The hub is the fixed core of a drone's outrunner motor: it holds the stator outside and the shaft's bearings inside.

Heights are from the plate that it stands on.
- Stator: bore 92 mm, from 12.5 to 37.5 mm high. Its coils hang down to 6 mm, outside a radius of 52 mm.
- Bearings: two sealed 6004 (20 x 42 x 12 mm), set with retaining compound, with outer faces at 0 and 42 mm. A spacer up to 35.2 mm across turns between them.
- The plate has four M5 screw holes at (±23, ±23), screws coming from below, and four air slots, 14 x 32 mm, across the x and y axes 33 mm from the centre. A fan above draws air through.
- The rotor turns above 44 mm.

Loads are 590 N along the axis and 40 N m of torque at peak. The air gap at the stator's rim is 0.6 mm, so bearings and stator must share one axis. Rain comes in with the air. 1,600 are made a year.

With a 0.6 mm air gap, concentricity comes first. The hub is turned from 6061-T6, which also leads heat out of the stator, then milled and anodised.

The stator sits on a 91.96 mm diameter and rests on a 98 mm flange, inside the coils. It is bonded: 40 N m over a bore 25 mm long is only about 0.12 MPa.

Both bearing seats are 41.98 mm, a 0.02 mm press, and 12 mm deep. The land between them narrows to 36 mm, which backs each outer ring and clears the spacer. The stator's heat loosens the seats: aluminium outgrows the steel rings by about 0.005 mm for every 10 K, so the press is gone some 40 K above room temperature. From there the retaining compound holds the rings, and it must not be left out.

Between the 50 mm bearing boss and a 3 mm rim, the hub is hollowed from above down to a 10 mm web. The web gives the M5 screws full threads. Eight 14 mm windows in it, in pairs over the plate's slots, let the air up past boss and rim. The screws stand between the pairs, where the web is whole.

CAD program (CadQuery, mm):

```python
"""Stator hub. Its foot, which stands on the plate, is at z = 33."""

import math
import cadquery as cq

SIDES = (1, -1)
MOUNT_TOP = 30
HUB_SCREW = 23
PLATE_T = 3
HUB_Z = MOUNT_TOP + PLATE_T
STATOR_BORE = 92
STATOR_H = 25
STATOR_Z = 45.5
HUB_TOP, HUB_BOSS_D, HUB_FLANGE_D, HUB_RIM, HUB_WEB_Z, HUB_WINDOW_D = 75, 50, 98, 3, 43, 14
BEARING = (20, 42, 12)
BEARING_PRESS = 0.02


def sin(degrees):
    return math.sin(math.radians(degrees))


def cos(degrees):
    return math.cos(math.radians(degrees))


def polar(radius, angle, about=(0, 0)):
    return about[0] + radius * cos(angle), about[1] + radius * sin(angle)


def turned(profile):
    """A round piece about z, from corners (radius, z)."""
    return cq.Workplane("XZ").polyline(profile).close().revolve(360, (0, 0, 0), (0, 1, 0))


HUB_SCREWS = [(x * HUB_SCREW, y * HUB_SCREW) for x in SIDES for y in SIDES]


def stator_hub_profile():
    seat_r, r, boss, width = (BEARING[1] - BEARING_PRESS) / 2, STATOR_BORE / 2 - 0.02, HUB_BOSS_D / 2, BEARING[2]
    rim = STATOR_Z + STATOR_H
    outside = [(HUB_FLANGE_D / 2, HUB_Z), (HUB_FLANGE_D / 2, STATOR_Z), (r, STATOR_Z), (r, rim - 0.6), (r - 0.6, rim), (boss, rim), (boss, HUB_TOP)]
    inside = [(seat_r + 0.5, HUB_TOP), (seat_r, HUB_TOP - 0.5), (seat_r, HUB_TOP - width), (seat_r - 3, HUB_TOP - width), (seat_r - 3, HUB_Z + width), (seat_r, HUB_Z + width), (seat_r, HUB_Z + 0.5), (seat_r + 0.5, HUB_Z)]
    return outside, inside


HUB_WINDOWS = [polar((HUB_BOSS_D / 2 + STATOR_BORE / 2 - HUB_RIM) / 2, 90 * k + a) for k in range(4) for a in (-15, 15)]

outside, inside = stator_hub_profile()
pocket = (
    cq.Workplane("XY", origin=(0, 0, HUB_WEB_Z))
    .circle(STATOR_BORE / 2 - HUB_RIM)
    .circle(HUB_BOSS_D / 2)
    .extrude(40)
)
windows = cq.Workplane("XY").pushPoints(HUB_WINDOWS).circle(HUB_WINDOW_D / 2).extrude(HUB_WEB_Z)
screws = cq.Workplane("XY").pushPoints(HUB_SCREWS).circle(5 / 2).extrude(HUB_WEB_Z)

result = turned(outside + inside).cut(pocket).cut(windows).cut(screws)
```
